Soldered mains joints on the underside of a circuit board face an earthed, painted steel sheet 6 mm away. A barrier is needed on the sheet, so that a loose strand or a long pin cannot bridge the gap.

Round the joints, the board stands on four spacers, 6 mm in diameter, at x = ±51 and y = ±18 mm from the datum between them. The joints lie within x = -40 to +45 and y = ±17.5. The sheet is flat to y = ±24.4, where its bends begin. The barrier goes on after the spacers are welded and before the board is screwed down. It stays in a dry housing for the product's life; 4,000 a year.

Only a thin layer is needed, so this is flame-retardant polycarbonate film, 0.5 mm thick, with an adhesive back. A steel-rule die cuts it in one stroke.

It measures 106 x 48 mm. That carries it 6.5 mm past the joints in y and, between its notches, at least 8 mm in x, and keeps it on the flat of the sheet.

The spacers stand at its corners. Each corner has a notch 7 mm long and 11 mm wide, which leaves 2 mm round the spacer. Notches let the film drop straight onto the sheet, where closed holes would have to be lined up over four posts with the adhesive exposed. All corners have a 2 mm radius, which keeps the inner ones from starting a tear.

CAD program (CadQuery, mm):

```python
"""Insulator."""

import cadquery as cq

FILM = 0.5
FILM_SIZE = (106, 48)
FILM_NOTCH = (7, 11)
FILM_R = 2


def film_corners():
    """A rectangle, notched for the four spacers round the mains joints."""
    x, y, (a, b) = FILM_SIZE[0] / 2, FILM_SIZE[1] / 2, FILM_NOTCH
    half = [(x, y - b), (x - a, y - b), (x - a, y), (a - x, y), (a - x, y - b), (-x, y - b)]
    return half + [(-x, -y) for x, y in half]


film = (
    cq.Workplane("XY")
    .polyline(film_corners())
    .close()
    .extrude(FILM)
    .edges("|Z")
    .fillet(FILM_R)
)

result = film
```
